Ions from a 7 kV discharge strike this plate and sputter fresh metal, which binds the gas in an ion pump. It faces an anode whose cells cover 80 × 140 mm, and two plates stand 52 mm apart with the anode between them. M3 screws with 1.65 mm domed heads hold each one to brackets, at ±32 mm across and ±77.9 mm along from the anode's middle. The whole element passes a 104 mm round neck, then slides on those heads into a pocket 60 mm high and 179 mm long inside, whose four bends along the way in have an inside radius of 3 mm. There its long edges are clamped between faces 42 mm in front of the anode's middle and 40 mm behind it. It should last 35,000 hours at 1e-6 mbar and bear baking at 250 °C. Yearly need: 1,200.

Titanium does the pumping: its fresh film binds nitrogen, oxygen and carbon monoxide, and hydrogen diffuses into the plate. Grade 2 sheet is laser-cut under argon, so that the edges don't take up air, then deburred.

Thickness is shared with the pocket: 52 mm, two 2 mm plates and two screw heads make 59.3 of the 60 mm. I expect 2 mm to last about 40,000 hours, which is still to be tested.

The width of 82 mm covers every cell and meets both clamping faces; with the 56 mm stack it gives a diagonal of 99.3 mm for the neck. At 177.8 mm long the plate's ends clear the pocket's flat walls by 0.6 mm a side. The lower plate lies only 1.65 mm above the floor, where the bends come in by 0.32 mm, so its ends guide the element with 0.28 mm a side. Corners are rounded 2 mm. Between its screws the plate sags only about 0.01 mm.

The part in CadQuery (millimetres):

```python
"""Cathode."""

import cadquery as cq

CLEAR = {3: 3.4, 4: 4.5, 5: 5.5, 6: 6.6}
ROWS = 7
CELL_D = 20
BAND_T = 1
ANODE_L = ROWS * CELL_D + 2 * BAND_T
CATHODE_W = 82
CATHODE_T = 2
CATHODE_X = -1
STANDOFF_L = 13.2
WAVE_GAP = 0.7  # a wave washer presses each standoff on the anode and lets it grow when hot
SHIELD_T = 0.5
BRACKET_T = 1.5
END_HOLE, END_PITCH = 9, 64
ELEMENT_L = ANODE_L + 2 * (STANDOFF_L + WAVE_GAP + SHIELD_T + BRACKET_T)
CATHODE_L = ELEMENT_L + 4  # its ends are guided by the pocket
CATHODE_HOLES = [(i * END_PITCH / 2, j * (ELEMENT_L / 2 - END_HOLE)) for i in (-1, 1) for j in (-1, 1)]

result = (
    cq.Workplane("XY")
    .center(CATHODE_X, 0)
    .rect(CATHODE_W, CATHODE_L)
    .extrude(CATHODE_T)
    .edges("|Z")
    .fillet(2)
    .cut(cq.Workplane("XY").pushPoints(CATHODE_HOLES).circle(CLEAR[3] / 2).extrude(CATHODE_T))
)
```
